Each lifting handle on a robot's deck is a bent 10 mm stainless rod that swings up through 85 degrees when needed. Two bearings hold it, and this is one of them; we need 120 a year. The rod's axis lies 7 mm above the deck plate. The rod is straight for 19 mm here, between a bend and a cross pin. The plate has two M4 threads, 8 mm deep and 24 mm apart, one on each side of the rod. Allow 500 N straight up: the front half of a 100 kg robot on one handle, shared by two bearings and doubled for a jerk. It is used outdoors with gloves, so no screw head should stand proud.

I make it a small block of 6061-T6, 36 x 16 x 15 mm, milled with 3 mm corners. At 16 mm along the rod it fits the 19 mm straight.

The rod's hole is 10.5, loose enough to turn with dirt in it. With its axis 7 mm up, 1.75 mm of metal stays beneath and 2.75 above. The upper bridge takes the lift: 500 N over a 10.5 mm span bends it to about 33 MPa, which is low for this alloy.

The two M4 screws stand in 8 mm counterbores, 5 deep, so their heads are sunk below the top. An M4 x 16 then enters the deck's thread by 6 mm. Between counterbore and rod hole about 3.3 mm remain. The block is symmetrical, so it can't be fitted the wrong way round.

CAD program (build123d, mm):

```python
"""Handle eye."""

import math
from build123d import *

HANDLE_D = 10
EYE = (36, 16, 15)
EYE_Z = 7
EYE_SCREW = 12
CLEAR = {3: 3.4, 4: 4.5, 5: 5.5, 6: 6.6, 8: 9, 10: 11}
COUNTERBORE = {3: 6.5, 4: 8, 5: 10, 6: 11}
Y = Vector(0, 1, 0)
Z = Vector(0, 0, 1)


def chamfered(outline):
    """A turned outline (r, z) whose corners (r, z, c) are broken by c."""
    points = []
    for before, corner, after in zip(outline[-1:] + outline[:-1], outline, outline[1:] + outline[:1]):
        here = Vector(*corner[:2])
        ends = [here + (Vector(*p[:2]) - here).normalized() * corner[2] for p in (before, after)] if len(corner) > 2 else [here]
        points += [(p.X, p.Y) for p in ends]
    return points


def turned(outline, mode=Mode.ADD):
    with BuildSketch(Plane.XZ, mode=Mode.PRIVATE) as section:
        Polygon(*chamfered(outline), align=None)
    revolve(section.sketch, Axis.Z, mode=mode)


def contour(corners):
    """A flat face from corners (x, y), or (x, y, radius) where they are rounded."""
    runs = []
    for before, corner, after in zip(corners[-1:] + corners[:-1], corners, corners[1:] + corners[:1]):
        here = Vector(*corner[:2])
        if len(corner) == 2 or not corner[2]:
            runs.append([here])
            continue
        u, v = ((Vector(*p[:2]) - here).normalized() for p in (before, after))
        half = math.radians(u.get_angle(v)) / 2
        reach = corner[2] / math.tan(half)
        runs.append([here + u * reach, here + (u + v).normalized() * corner[2] * (1 / math.sin(half) - 1), here + v * reach])
    edges = []
    for run, following in zip(runs, runs[1:] + runs[:1]):
        edges += [Edge.make_three_point_arc(*run)] if len(run) == 3 else []
        edges += [Edge.make_line(run[-1], following[0])] if (run[-1] - following[0]).length > 1e-6 else []
    face = Face(Wire(edges))
    return face if face.normal_at().Z > 0 else -face


def prism(face, start, end, plane=Plane.XY, mode=Mode.ADD):
    with BuildSketch(plane.offset(start), mode=Mode.PRIVATE) as sketch:
        add(face)
    extrude(sketch.sketch, end - start, dir=plane.z_dir, mode=mode)


def panel(x0, x1, y0, y1, radius=0):
    return contour([(x0, y0, radius), (x1, y0, radius), (x1, y1, radius), (x0, y1, radius)])


def at(point, way=Z, x=None):
    """A place whose z axis points along way."""
    return Location(Plane(point, x_dir=x, z_dir=way))


def sunk(points, way, outline):
    with BuildPart(mode=Mode.PRIVATE) as tool:
        turned(outline)
    with Locations(*[at(point, way) for point in points]):
        add(tool.part, mode=Mode.SUBTRACT)


def drilled(points, way, d, depth, lead=0, head=None):
    """Holes into a face that looks along way, with a lead-in or countersink, or a counterbore (diameter, depth)."""
    mouth = [(head[0] / 2, 0), (head[0] / 2, -head[1]), (d / 2, -head[1])] if head else [(d / 2 + lead, 0), (d / 2, -lead)] if lead else [(d / 2, 0)]
    sunk(points, way, [(0, 0), *mouth, (d / 2, -depth), (0, -depth)])


with BuildPart() as eye:
    prism(panel(-EYE[0] / 2, EYE[0] / 2, -EYE[1] / 2, EYE[1] / 2, 3), 0, EYE[2])
    drilled([(0, EYE[1] / 2, EYE_Z)], Y, HANDLE_D + 0.5, EYE[1])
    drilled([(u, 0, EYE[2]) for u in (EYE_SCREW, -EYE_SCREW)], Z, CLEAR[4], EYE[2], head=(COUNTERBORE[4], 5))

result = eye.part
```
